- Closes the rear of a welding robot's base and carries everything that is plugged in there. 400 a year.
- Base: opening 204 × 102 mm; M5 threads at (±109, ±58) and (0, ±58) mm from its centre. A flat gasket lies between.
- Two rectangular connectors: cut-out 35 × 65, flange 43 × 93, four M4 screws on 32 × 83. Each has a lever that needs 46 mm from its centre, on one side.
- Welding socket, M24 thread, 34 mm flange; gas inlet, M12 thread, 17 mm flange. Both are held by nuts behind.
- Battery holder outside, 54 × 80: two M4 screws at (16, 33) and (−16, −33) from its centre, and a 5.5 mm lead spout at (0, −31).
- Battery board inside, 52 × 88, on four press-in standoffs for 4.2 mm holes, 42 × 78 apart.
- One M5 earth stud.
- Plugs are pulled by hand, daily.

Everything has to fit in front of a 204 × 102 mm opening, so placing comes first. The two connectors go to the ends, at x = ±76, with their levers outward where nothing stands. That leaves 109 mm between their flanges. The battery holder takes the left of this, centred at x = −22, with its board directly behind so that the lead is short. Welding socket, gas inlet and earth stud share a column at x = 27, at heights of 24, −14 and −38.

I choose 4 mm S235. It is stiff against the pull of a plug, and it takes threads itself: an M4 screw gets over five turns and the M5 earth stud five, so the connectors and the battery holder need no loose nuts. Steel also gives the earth stud a sound path.

The outline is 232 × 130 mm. Laser cutting makes the outline and openings in one pass; the threads and the standoffs' holes are then drilled in a jig.

CAD program (CadQuery, mm):

```python
"""Connector panel."""

import cadquery as cq


def corners(wide, high, x=0.0, y=0.0):
    return tuple((x + i * wide / 2, y + j * high / 2) for i, j in ((1, 1), (-1, 1), (-1, -1), (1, -1)))


def shifted(points, x, y):
    return tuple((x + u, y + v) for u, v in points)


LEAD = 0.5
CLEARANCE = {5: 5.5}

PANEL_SIZE, PANEL_THICK = (232, 130, 8), 4
PANEL_SCREWS = (*corners(218, 116), (0, 58), (0, -58))  # M5
SOCKET_AT = ((76, 0), (-76, 0))
SOCKET_CUTOUT = (35, 65, 3)
SOCKET_SCREWS = corners(32, 83)  # M4
WELD_SOCKET_AT = (27, 24)
GAS_INLET_AT = (27, -14)
WELD_SOCKET_D = 24
GAS_INLET_D = 12
EARTH_SCREW = (27, -38)  # M5
BATTERY_AT = (-22, 0)
BATTERY_LEAD = (6, 0, -31)
BATTERY_SCREWS = ((16, 33), (-16, -33))  # M4
STANDOFF_D = 4.2
BOARD_SCREWS = corners(42, 78)

STANDOFFS = shifted(BOARD_SCREWS, *BATTERY_AT)

socket_cutouts = (
    cq.Workplane("XY")
    .pushPoints(SOCKET_AT)
    .rect(*SOCKET_CUTOUT[:2])
    .extrude(PANEL_THICK)
    .edges("|Z")
    .fillet(SOCKET_CUTOUT[2])
)

panel = (
    cq.Workplane("XY")
    .rect(*PANEL_SIZE[:2])
    .extrude(PANEL_THICK)
    .edges("|Z")
    .fillet(PANEL_SIZE[2])
    .cut(socket_cutouts)
    .faces(">Z")
    .workplane(origin=(0, 0, PANEL_THICK))
    .pushPoints(PANEL_SCREWS)
    .hole(CLEARANCE[5])
    .pushPoints([WELD_SOCKET_AT])
    .hole(WELD_SOCKET_D + LEAD)
    .pushPoints([GAS_INLET_AT])
    .hole(GAS_INLET_D + LEAD)
    .pushPoints(shifted([BATTERY_LEAD[1:]], *BATTERY_AT))
    .hole(BATTERY_LEAD[0])
    .pushPoints([point for at in SOCKET_AT for point in shifted(SOCKET_SCREWS, *at)])
    .hole(4)
    .pushPoints(shifted(BATTERY_SCREWS, *BATTERY_AT))
    .hole(4)
    .pushPoints([EARTH_SCREW])
    .hole(5)
    .pushPoints(STANDOFFS)
    .hole(STANDOFF_D)
)

result = panel
```
